Rollers in a pump drag its silicone tube along, so the tube must be gripped where it leaves the head, without being shut. Each pump has two grips, 6,000 a year in all. Design the moving half.

Heights are from the bottom of a fixed 90° V notch that holds the tube, 5.6 to 11.1 mm outside. Your part slides up and down just inside the notch, in a channel 9.5 mm deep at the tube's centre, its walls drafted 0.6° each and closing toward the front, with 9.5 mm free to each side of the tube's centre. It travels 9.5 mm from its lowest stop.

A spring 6 mm across, 32.5 mm free, 0.78 N/mm, pushes down from the channel's roof at 44.5. A finger slider outside the wall is joined by two 2 mm pins, at 17.5 and 22.5 on the lowest stop. We want 2 to 10 N on the tube.

When the head opens, channel and jaw rise 13.8 mm and the tube is laid in from the front.

Force settles the spring's seat. With the seat at 17.5 mm on the lowest stop, the spring is 27 mm long and pushes with 4.3 N; a tube that lifts the jaw by 3 mm meets 6.7 N.

I mould the jaw in acetal, which slides dry in its channel. It is a plate 2.5 mm thick and 17 mm wide. On its inner side a U-shaped cup with 1.8 mm walls holds the spring; the channel's own wall closes the open side, so the tool needs no undercut. Plate and cup together are 9 mm deep, which leaves 0.5 mm of play in the channel at the tube's centre and, as the walls close in, 0.4 mm at the jaw's front edges.

The lower edge is hollowed to a 12 mm radius, flatter than any of the tubes, so it bears on the top of the tube. It stands 6 mm above the notch's bottom on the stop, low enough to grip the 5.6 mm tube. The foot tapers to about 9 mm to leave the tube more room on its way in.

Two blind holes, 2 mm deep, take the pins.

The part in CadQuery (millimetres):

```python
"""Jaw. z = 0 is the face toward the channel's outer wall; y is up, and y = 0 lies 13 mm above the notch's bottom with the jaw on its lowest stop."""

import cadquery as cq

RIB = 1.8
DRAFT = 0.6
PLAY = 0.2
SKIRT_Y = -1
SLIDER_L = 21
SLIDER_Y = 12
PIN_D = 2
PIN_GRIP = 2
PINS = [(0, 4.5), (0, 9.5)]
JAW_X, JAW_W, JAW_T, JAW_CROWN, JAW_R, FOOT_W, CHANNEL_X = 42.6, 17, 2.5, -7, 12, 8, 33.4
SPRING_D = 6
SHELF_Y = 4.5

cup, reach, tip, top = SPRING_D + 2 * PLAY, JAW_X - CHANNEL_X - PLAY, JAW_CROWN - 2, SLIDER_Y + SLIDER_L / 2 - 1

# the foot tapers into the V notch, and leaves the tube its way in
notch = cq.Workplane("XY").center(0, JAW_CROWN - JAW_R).circle(JAW_R).extrude(-JAW_T)
jaw = (
    cq.Workplane("XY")
    .polyline([
        (-FOOT_W / 2, tip), (FOOT_W / 2, tip), (JAW_W / 2, SKIRT_Y),
        (JAW_W / 2, top), (-JAW_W / 2, top), (-JAW_W / 2, SKIRT_Y),
    ])
    .close()
    .extrude(-JAW_T)
    .cut(notch)
    .edges("|Z")
    .fillet(0.6)
)

# the spring stands in this cup
inner, outer, end = cup / 2, cup / 2 + RIB, SHELF_Y + 16
seat = (
    cq.Workplane("XY", origin=(0, 0, -JAW_T))
    .polyline([
        (-outer, SHELF_Y - RIB), (outer, SHELF_Y - RIB), (outer, end), (inner, end),
        (inner, SHELF_Y), (-inner, SHELF_Y), (-inner, end), (-outer, end),
    ])
    .close()
    .extrude(-(reach - JAW_T), taper=DRAFT)
)

pins = cq.Workplane("XY").pushPoints(PINS).circle(PIN_D / 2).extrude(-PIN_GRIP)

result = jaw.union(seat).cut(pins)
```
